Make the front half of the lower cover of a round airport robot, 300 a year. It hides the chassis and takes knocks from luggage. Measure from the vertical axis and the floor. At the sides, in the plane of the wheel axles, it meets a rear half that follows its outline.

Inside lie a bumper backing of radius 247 mm up to 74 mm, a base plate of radius 244 mm up to 76 mm, and a deck of radius 236 mm up to 224 mm. Two frame posts, 57 degrees either side of the front, have their outer edges at radius 242.4 mm, with M4 threads 127 and 208 mm up. The bumper's top is at 52.5 mm; it reaches radius 258 mm and must touch obstacles first. A sensor head, 45 mm across, looks out at each side on the joint, 202 mm up. Nothing may rise above 240 mm, where a laser scans.

A cover this size at this volume suits vacuum forming: ABS, 2.5 mm thick. The rear half has the same outline, so one tool serves both.

The lower band has an outside radius of 250 mm. That clears the bumper backing by 0.5 mm inside and leaves the bumper 8 mm proud. Above 90 mm the wall steps in to 245 mm, which brings its inside to 242.5 mm, against the posts. Four M4 screws through 4.5 mm holes hold it there, so knocks go into the frame.

The lower edge is at 53 mm, just over the bumper. At the top a bevel leads to a ledge that turns inward and stiffens the rim. The ledge falls 2 mm towards the outside, so water runs off, and it ends in a small lip at 237 mm, below the scan. Each side edge has half of a 46 mm hole for the sensor, and stops 0.4 mm short of the joint plane.

CAD program (CadQuery, mm):

```python
"""Front shell, drawn with the robot's front toward +x and the floor at z = 0."""

import cadquery as cq

WALL = 2.5  # all vacuum-formed covers
SHELL_R = 245
BAND_R = 250
FRONT_SKIRT_Z = 53
BAND_Z = 90
SHELL_EDGE = 7  # bevel under the rim
SHELL_TOP = 235
RIM_R = 222
RIM_LIP = 2
SEAM = 0.8
SHELL_SCREW_ANGLE = 57  # from the middle of each shell
SHELL_SCREW_Z = (127, 208)
SONAR_D = 45
SIDE_SONAR_Z = 202
SONAR_ROOM = SONAR_D + 1
CLEAR = {3: 3.4, 4: 4.5, 5: 5.5, 6: 6.6}  # clearance holes

SIDES = (-1, 1)

# The lower shell's outline, carried on past both of its edges to the axis.
step, knee = BAND_R - SHELL_R, SHELL_TOP - 2
rounded = [
    (BAND_R, BAND_Z),
    (SHELL_R, BAND_Z + step),
    (SHELL_R, knee - SHELL_EDGE),
    (SHELL_R - SHELL_EDGE, knee),
]
outline = [
    (-10, 5),
    (BAND_R - 10, 25),
    (BAND_R, 35),
    *rounded,
    (RIM_R, SHELL_TOP),
    (RIM_R, SHELL_TOP + 12),
    (RIM_R - 10, SHELL_TOP + 20),
    (-10, SHELL_TOP + 40),
    (-10, 5),
]

edge_z = FRONT_SKIRT_Z
height = SHELL_TOP + RIM_LIP - edge_z

section = (
    cq.Sketch()
    .polygon(outline)
    .vertices(cq.selectors.BoxSelector((RIM_R + 1, BAND_Z - 1, -1), (BAND_R + 1, knee + 1, 1)))
    .fillet(4)
    .reset()
    .wires()
    .offset(-WALL, mode="s")
    .reset()
    .push([(BAND_R, edge_z + height / 2)])
    .rect(2 * BAND_R, height, mode="i")
    .reset()
)

shell = cq.Workplane("YZ").placeSketch(section).revolve(180, (0, 0, 0), (0, -1, 0))

seam = cq.Workplane("YZ").rect(3 * BAND_R, 3 * BAND_R).extrude(SEAM / 2, both=True)
shell = shell.cut(seam)

screw_holes = (
    cq.Workplane("YZ", origin=(SHELL_R - 2 * WALL, 0, 0))
    .pushPoints([(0, z) for z in SHELL_SCREW_Z])
    .circle(CLEAR[4] / 2)
    .extrude(4 * WALL)
)
for s in SIDES:
    shell = shell.cut(screw_holes.rotate((0, 0, 0), (0, 0, 1), s * SHELL_SCREW_ANGLE))

side_sonars = (
    cq.Workplane("XZ", origin=(0, 0, SIDE_SONAR_Z))
    .circle(SONAR_ROOM / 2)
    .extrude(BAND_R, both=True)
)
shell = shell.cut(side_sonars)

result = shell
```
